A delivery drone carries each of its two rear rotors on a straight, hollow arm. We need 200 arms a year, for left and right sides. Distances count from the arm's rotor end.
- Rotor end: butts against a motor pod and is bonded over its 26.2 mm spigot, 20 long. Two M3 screws enter from opposite sides at 10 mm.
- An aerial fitting has a 6.6 mm plug that enters at 10 mm, square to those screws.
- Frame end: at 398 mm, held 45 mm deep in a 28.1 mm split clamp.
- A 4 mm pin sets the rotor's lean. It enters one wall at 363 mm, 85 degrees round from the aerial plug: to one side on left arms, to the other on right arms. Its outer end leans 9 degrees toward the frame. The clamp is drilled for it on both sides, 180 degrees apart.
- Load: 34 N of thrust, 42 mm beyond the rotor end.
- Power wires and an aerial lead run inside. Outdoor use, light rain.

The clamp and the spigot leave room for a tube of 28 mm outside and 26.4 mm inside, with 0.1 mm of glue all round the spigot. What remains is to check that a 0.8 mm wall will do.

The thrust acts 398 - 45 + 42 = 395 mm from the clamp's mouth: 34 x 0.395 = 13.4 N m. With a section modulus of 452 mm3 that is 30 MPa, little for 7075-T6 aluminium. The rotor rises about 1.6 mm. The tube weighs about 76 g.

Drawn tube is sawn to 398 mm and cross-drilled in a jig, then anodised. The screws get 3.4 mm holes and the aerial plug a 7 mm hole. Both pin positions are drilled at 4.1 mm, each through one wall only. One tube then serves left and right arms. The spare hole lies inside the clamp, but only 10 degrees, or 2.4 mm, from the clamp's own empty hole. The two overlap by 1.7 mm and would let rain in, so the clamp's empty hole must be filled with silicone sealant once the arm is pinned.

The part in CadQuery (millimetres):

```python
"""Rear arm."""

import cadquery as cq

M3_CLEAR = 3.4
CANT = 5  # each rotor leans about its arm, the way that helps its yaw torque
STATIONS = {"Front": (318, -513, -55, 464), "Middle": (500, 0, 0, 432), "Rear": (312, 512, 57, 447)}  # x, y, heading, rotor axis to socket block
ARM_D, ARM_WALL = 28, 0.8
SOCKET_DEPTH = 45
SLEEVE_L = 52
ARM_PIN_X = 42
ARM_PIN_HOLE = 4.1
PIN_RAKE = 9  # degrees by which the pin's outer end leans toward the frame
NECK_END = 42
POD_SCREW_X = -52
COAX_HOLE = 7


def tube_length(station):
    return STATIONS[station][3] - (SLEEVE_L - SOCKET_DEPTH) - NECK_END


def tube_holes(station):
    """Cross holes of an arm tube, as x, angle from +y about x, rake and diameter. Each side of the aircraft uses one of the two pin holes."""
    screw, pin = POD_SCREW_X + NECK_END, NECK_END + ARM_PIN_X - STATIONS[station][3]
    lean = CANT if station == "Rear" else -CANT
    return [(screw, 0, 0, M3_CLEAR), (screw, 180, 0, M3_CLEAR), (pin, lean, PIN_RAKE, ARM_PIN_HOLE), (pin, 180 - lean, PIN_RAKE, ARM_PIN_HOLE),
            *[(screw, 90, 0, COAX_HOLE)] * (station != "Front")]


station = "Rear"

arm = cq.Workplane("YZ").circle(ARM_D / 2).circle(ARM_D / 2 - ARM_WALL).extrude(-tube_length(station))
for x, angle, rake, diameter in tube_holes(station):
    drill = (
        cq.Workplane("XZ", origin=(x, ARM_D / 2, 0))
        .circle(diameter / 2)
        .extrude(4, both=True)
        .rotate((x, ARM_D / 2, 0), (x, ARM_D / 2, 1), rake)
        .rotate((0, 0, 0), (1, 0, 0), angle)
    )
    arm = arm.cut(drill)

result = arm
```
